The 120 V devices of a 4 kV cabinet need an earthed enclosure at the back of a hollow steel post, open toward the post's front sheet. That sheet is 3 mm thick, the post is 143 mm wide inside and open at the back, its sides reach 35 mm behind the sheet, and the floor lies at 117 mm; all heights count from the ground. An opening of 114 x 190 mm in the sheet, centred at 710 mm, is closed from outside by a plate. Behind it a 7.5 mm high rail is held by two M5 screws 50 mm apart; the devices' shoulders stand 44 mm above the rail. A 16 mm conduit enters from behind at 159 mm, 6.5 mm right of centre as seen from behind. Heater leads enter at 457 mm, 20.5 mm off centre to the same side, through a grommet for a 14 mm hole in 2 mm sheet. Quantity: 300 a year.

Wires come in near the floor and the devices sit at 710 mm, so the box has to enclose the whole run. I make it one tall pan from 130 to 840 mm, laser-cut from mild steel with four folded flanges, and weld its rim to the post. That also earths it.

The sheet is 1.9 mm, which suits the grommet. At 136 mm wide it leaves about 3.5 mm on each side in the post, for errors of folding. No torch reaches the rim's long edges down that gap, 35 mm deep, so the rim is welded along its top and its foot only. The foot ends 13 mm above the floor, so this is done before the post is set on the floor.

The devices set the depth. Back, rail and shoulders add up to 1.9 + 7.5 + 44 = 53.4 mm. A pan 53 mm deep puts the closing plate 56 mm from its back, so the shoulders clear it by 2.6 mm.

The back has a 16.2 mm hole for the conduit, a 14 mm hole for the grommet and two 7 mm holes that centre M5 weld nuts.

CAD program (build123d, mm):

```python
"""Control box, welded by its rim into the post. Its back lies on y = 0 and it opens toward -Y; x counts from its middle, z from the ground."""

from itertools import pairwise
from build123d import *

LEAF = 0.76
THIN = 1.52
STRIP = 1.9
SHEET = 3.04
PLATE = 4.76
BAR = 6.35
BEND_R = {LEAF: 1.6, THIN: 1.6, STRIP: 2, SHEET: 3.2, PLATE: 5, BAR: 8}
NUT_HOLE = {5: 7, 6: 8, 8: 10.5}  # centres a DIN 929 weld nut
WELD_GAP = 0.2
SKID_H = 76
CHANNEL_H = 38
BASE_TOP = SKID_H + CHANNEL_H
FLOOR = BASE_TOP + SHEET
CLIP_HOLE = 42
INNER_X0 = 295
INNER_X1 = 444
CONTROL_X = 430
CONDUIT_D = 16
CONDUIT_X = 376
CONDUIT_Z = FLOOR + CLIP_HOLE
BOX_X, BOX_HALF, BOX_ZS, BOX_DEEP = (INNER_X0 + INNER_X1) / 2, 68, (130, 840), 53
HATCH_AT = (BOX_X, 710)
LEAD_HOLE = 14
DIN_SCREWS = ((-25, 0), (25, 0))
HEATER_Z = 340
HEATER_LEAD_Z = 40
PX = (1, 0, 0)
PZ = (0, 0, 1)


def shifted(points, by):
    return [(u + by[0], v + by[1]) for u, v in points]


GROMMET_AT = (CONTROL_X - HEATER_LEAD_Z, FLOOR + HEATER_Z)


def at_x(x):
    return Plane.YZ.offset(x)


def at_y(y):
    return Plane.XZ.offset(-y)


def at_z(z):
    return Plane.XY.offset(z)


def folded(plane, points, t, radii=None):
    """Section of a folded sheet. The points follow one face; the metal lies to their left."""
    face = [Vector(p) for p in points]
    ways = [(b - a).normalized() for a, b in pairwise(face)]
    lefts = [Vector(-w.Y, w.X) for w in ways]
    back = [p + (m + n) * (t / (1 + m.dot(n))) for p, m, n in zip(face, lefts[:1] + lefts, lefts + lefts[-1:])]
    bends = list(zip(radii or [BEND_R[t]] * len(ways), (a.cross(b).Z > 0 for a, b in pairwise(ways))))
    with BuildSketch(plane) as sketch:
        with BuildLine():
            FilletPolyline(face, radius=[r + t if outer else r for r, outer in bends])
            FilletPolyline(back, radius=[r if outer else r + t for r, outer in bends])
            Line(face[0], back[0])
            Line(face[-1], back[-1])
        make_face()
    return sketch.sketch


def discs(plane, d, points=((0, 0),)):
    with BuildSketch(plane) as sketch:
        with Locations(*points):
            Circle(d / 2)
    return sketch.sketch


def cut(sketch, depth=20):
    extrude(sketch, depth, both=True, mode=Mode.SUBTRACT)


def holes(plane, d, points=((0, 0),), depth=20):
    cut(discs(plane, d, points), depth)


def pan(half, foot, top, deep, t):
    """A sheet with its face on y = 0 and four flanges turned back."""
    bend = BEND_R[t] + t
    extrude(folded(at_z(foot + bend), [(half, -deep), (half, 0), (-half, 0), (-half, -deep)], t), top - foot - 2 * bend, PZ)
    extrude(folded(at_x(bend - half), [(-deep, foot), (0, foot), (0, top), (-deep, top)], t), 2 * (half - bend), PX)


with BuildPart() as part:
    pan(BOX_HALF, *BOX_ZS, BOX_DEEP, STRIP)
    holes(at_y(0), CONDUIT_D + WELD_GAP, [(BOX_X - CONDUIT_X, CONDUIT_Z)])
    holes(at_y(0), LEAD_HOLE, [(BOX_X - GROMMET_AT[0], GROMMET_AT[1])])
    holes(at_y(0), NUT_HOLE[5], shifted(DIN_SCREWS, (0, HATCH_AT[1])))

result = part.part
```
